- Meeting upright of a washstand's left door; it carries the turn latch. 200 a year, in a humid room.
- Datums: its meeting edge and the door's lower edge. The door is 458 mm high and 19 mm thick.
- Moulded opening: its side is 42.5 mm from the meeting edge, with 85 mm radius shoulders up to arched rails. A 6 mm panel lies behind.
- Rails: they meet the stile 77.5 mm from the edge, with tenons 28 × 6 mm and 19.5 mm long, centred 27 and 431 mm up, 9 mm from the back.
- A cover strip takes the front's first 11.5 mm.
- Latch: 8 mm shank with an 18 mm collar in front. Behind are a 16 mm washer, a spring needing 9.4 mm of length, and a tongue 18 mm wide reaching 42 mm, 1 mm off the back. The tongue must lap the other door, 3 mm away, by at least 12 mm and stop after a quarter turn.

The shank's place comes first. At 23.5 mm from the meeting edge its collar clears the cover strip by 3 mm, and the tongue still laps the other door by 42 − 23.5 − 3 = 15.5 mm. It sits 234 mm up, near mid-height.

The hole is 8.5 mm wide. From the back a 16.5 mm counterbore, 10 mm deep, takes washer and spring: 10 − 1.6 + 1 = 9.4 mm, as the spring needs.

Two 6 mm holes, 13 mm deep, hold pegs that stop the tongue. Each is 12 mm across and 12 mm up or down from the shank, so a peg touches the tongue's flank at each end of the quarter turn.

The stile is pine, sawn 77.5 mm wide so that the opening's shoulders can be cut in it, and 42.5 mm of flat face remains at the waist. Round-ended mortises suit the router and grip the tenons' corners. The edge is mortised first, then the back and the front are routed.

The part in FreeCAD (millimetres):

```python
"""Knob stile. The left door's meeting stile, drawn upside down, as that door hangs turned end for end.

Y runs down from the door's mid-height, so the door's lower edge is at Y = 229. X = 0 is the middle
of the opening, and the meeting edge is at X = -177.5. Z runs from the back face to the front.
"""

import math

import FreeCAD as App
import Part
from FreeCAD import Vector

PLY = 6
FIT = 0.2
GROOVE_W = PLY + FIT
DOOR_X, DOOR_Z, DOOR_H, DOOR_T, DOOR_RAIL_L = 179, 345, 458, 19, 200
DOOR_GAP = 3  # room under the astragal for the four stiles to swell
MEETING_EDGE = DOOR_GAP / 2 - DOOR_X
OPENING_W, OPENING_H, CROWN_R, SHOULDER_R = 270, 406, 270, 85
# height of the shoulder arcs' centres, where the straight sides end
SHOULDER_Y = (
    math.sqrt((CROWN_R - SHOULDER_R) ** 2 - (OPENING_W / 2 - SHOULDER_R) ** 2)
    + OPENING_H / 2
    - CROWN_R
)
COVE_R, BEAD_R, OVOLO_R = 5, 3, 5
BEAD_IN, SIGHT_IN, REBATE_IN = 10, 18, 8  # inward from the moulding's outer edge
DOOR_TENON_W, DOOR_TENON_Y, DOOR_MORTISE_D = 28, 202, 20
DOOR_MORTISE_L = DOOR_TENON_W - 1.4  # its round ends meet the tenon's corners and place the rail
LATCH_X = -25
LATCH_Z = 350
SPINDLE_HOLE = 8.5
WASHER_SEAT = 16.5
SEAT_DEPTH = 10
TONGUE_W = 18
PEG_D = 6
PEG_IN = 13
PEGS = [(LATCH_X + k * (TONGUE_W + PEG_D) / 2, LATCH_Z - k * (TONGUE_W + PEG_D) / 2) for k in (1, -1)]


def moulding_section():
    """What the cutters take from a door frame: a cove, a bead, an ovolo, and the panel's rebate behind."""
    cove, bead = DOOR_T - COVE_R, DOOR_T - COVE_R - BEAD_R
    q = math.sqrt(0.5)

    def point(x, z):
        return Vector(x - OPENING_W / 2, -SHOULDER_Y, z)

    def line(a, b):
        return Part.LineSegment(point(*a), point(*b)).toShape()

    def arc(a, b, c):
        return Part.Arc(point(*a), point(*b), point(*c)).toShape()

    edges = [
        arc((0, DOOR_T), (COVE_R * (1 - q), DOOR_T - COVE_R * q), (COVE_R, cove)),
        line((COVE_R, cove), (BEAD_IN - BEAD_R, cove)),
        arc(
            (BEAD_IN - BEAD_R, cove),
            (BEAD_IN - BEAD_R * (1 - q), bead + BEAD_R * q),
            (BEAD_IN, bead),
        ),
        line((BEAD_IN, bead), (SIGHT_IN - OVOLO_R, bead)),
        arc(
            (SIGHT_IN - OVOLO_R, bead),
            (SIGHT_IN - OVOLO_R * (1 - q), PLY + OVOLO_R * q),
            (SIGHT_IN, PLY),
        ),
        line((SIGHT_IN, PLY), (REBATE_IN, PLY)),
        line((REBATE_IN, PLY), (REBATE_IN, 0)),
        line((REBATE_IN, 0), (SHOULDER_R, 0)),
        line((SHOULDER_R, 0), (SHOULDER_R, DOOR_T)),
        line((SHOULDER_R, DOOR_T), (0, DOOR_T)),
    ]
    return Part.Face(Part.Wire(edges))


def mortise(y):
    """A round-ended mortise in the stile's inner edge, centred at y."""
    x, z = -DOOR_RAIL_L / 2, 1.5 * PLY
    r = GROOVE_W / 2
    y1, y2 = y - DOOR_MORTISE_L / 2, y + DOOR_MORTISE_L / 2
    edges = [
        Part.LineSegment(Vector(x, y1, z - r), Vector(x, y2, z - r)).toShape(),
        Part.Arc(Vector(x, y2, z - r), Vector(x, y2 + r, z), Vector(x, y2, z + r)).toShape(),
        Part.LineSegment(Vector(x, y2, z + r), Vector(x, y1, z + r)).toShape(),
        Part.Arc(Vector(x, y1, z + r), Vector(x, y1 - r, z), Vector(x, y1, z - r)).toShape(),
    ]
    return Part.Face(Part.Wire(edges)).extrude(Vector(-DOOR_MORTISE_D, 0, 0))


# The stile's side of the moulded opening: a straight run with a shoulder at each end
side = moulding_section().extrude(Vector(0, 2 * SHOULDER_Y, 0))
shoulder = moulding_section().revolve(
    Vector(SHOULDER_R - OPENING_W / 2, -SHOULDER_Y, 0), Vector(0, 0, 1), 90
)
other_shoulder = shoulder.mirror(Vector(0, 0, 0), Vector(0, 1, 0))
moulded_opening = side.multiFuse([shoulder, other_shoulder]).removeSplitter()

stile = Part.makeBox(
    -DOOR_RAIL_L / 2 - MEETING_EDGE, DOOR_H, DOOR_T, Vector(MEETING_EDGE, -DOOR_H / 2, 0)
).cut(moulded_opening)

mortises = [mortise(-DOOR_TENON_Y), mortise(DOOR_TENON_Y)]

spindle = Vector(-DOOR_X - LATCH_X, DOOR_Z - LATCH_Z, 0)
spindle_hole = Part.makeCylinder(SPINDLE_HOLE / 2, DOOR_T, spindle)
washer_seat = Part.makeCylinder(WASHER_SEAT / 2, SEAT_DEPTH, spindle)
peg_holes = [
    Part.makeCylinder(PEG_D / 2, PEG_IN, Vector(-DOOR_X - x, DOOR_Z - z, 0)) for x, z in PEGS
]

result = stile
for tool in mortises + [spindle_hole, washer_seat] + peg_holes:
    result = result.cut(tool)
result = result.removeSplitter()
Part.show(result)
```
